- Fills one window in the base of a robot arm and spreads the light of several LEDs, so that the arm is seen to be live.
- Window: 74 x 7 mm with round ends, in an upright column. The column's bore is 121 mm; its outside flares from about 129 to 132 mm across over the window's height.
- It goes in from inside the column and must not be pushed out or in by a finger.
- A circuit board with a 115 mm rim lies behind it, on the column's axis.
- No load but a fingertip or a cleaning cloth; dust and splashes outside.
- Four windows to an arm, so 1,200 pieces a year.

At 1,200 a year a small mould pays. Opal polycarbonate scatters the points of light and stands knocks.

The front part is 73.5 x 6.8 mm at its root, and its sides have 0.6° of draft. In the window this leaves about 0.3 mm at each end, and 0.1 to 0.3 mm above and below. Its face is curved to a radius of 64.5 mm and stays just behind the column's skin, where a cloth does not catch it.

A lip of 75.6 x 10 mm and 1.4 mm thick lies against the column's bore. It is the glue face, and it keeps the guide from being pulled out. Its inner face has a radius of 59 mm, which clears the board's rim by 1.5 mm.

The back is cored out, which leaves about 2 mm at the front and 1.7 mm at the sides. An even wall avoids sink marks and lights evenly.

CAD program (FreeCAD, mm):

```python
"""Light guide."""

import math

import FreeCAD as App
import Part
from FreeCAD import Vector

COLUMN_R = 63.5
COLUMN_TOP_R = 69
BASE_WALL = 3
SLOT_LENGTH = 74
SLOT_WIDTH = 7
GUIDE_SEAT, GUIDE_LIP = COLUMN_R - BASE_WALL - 0.1, 1.4  # the lip by which it is bonded from inside


def column(radius):
    """A cylinder about the column's axis, taller than the slots."""
    return Part.makeCylinder(radius, 2 * SLOT_WIDTH, Vector(0, 0, -SLOT_WIDTH))


def prism_face(points):
    """A flat face through these corners."""
    return Part.Face(Part.makePolygon(points + points[:1]))


def guide_slot(grow, radius, draft=0.6):
    """A slot along a window, out to this radius."""
    length, width = SLOT_LENGTH + grow[0], SLOT_WIDTH + grow[1]
    x = (length - width) / 2  # centre of the round end
    r1 = width / 2
    r2 = r1 - (COLUMN_TOP_R - 44) * math.tan(math.radians(draft))

    middle = prism_face([
        Vector(-x, -44, -r1),
        Vector(-x, -44, r1),
        Vector(-x, -COLUMN_TOP_R, r2),
        Vector(-x, -COLUMN_TOP_R, -r2),
    ]).extrude(Vector(2 * x, 0, 0))
    end = prism_face([
        Vector(x, -44, 0),
        Vector(x, -44, r1),
        Vector(x, -COLUMN_TOP_R, r2),
        Vector(x, -COLUMN_TOP_R, 0),
    ]).revolve(Vector(x, 0, 0), Vector(0, 1, 0), 180)
    other_end = end.rotated(Vector(0, 0, 0), Vector(0, 1, 0), 180)

    slot = middle.multiFuse([end, other_end]).removeSplitter()
    return slot.common(column(radius))


guide = guide_slot((-0.5, -0.2), COLUMN_R + 1).fuse(guide_slot((1.6, 3), GUIDE_SEAT, 0))
guide = guide.removeSplitter()
guide = guide.cut(column(GUIDE_SEAT - GUIDE_LIP))
guide = guide.cut(guide_slot((-3.9, -3.6), COLUMN_R - 1))  # cored out to an even wall

result = guide.removeSplitter()
Part.show(result)
```
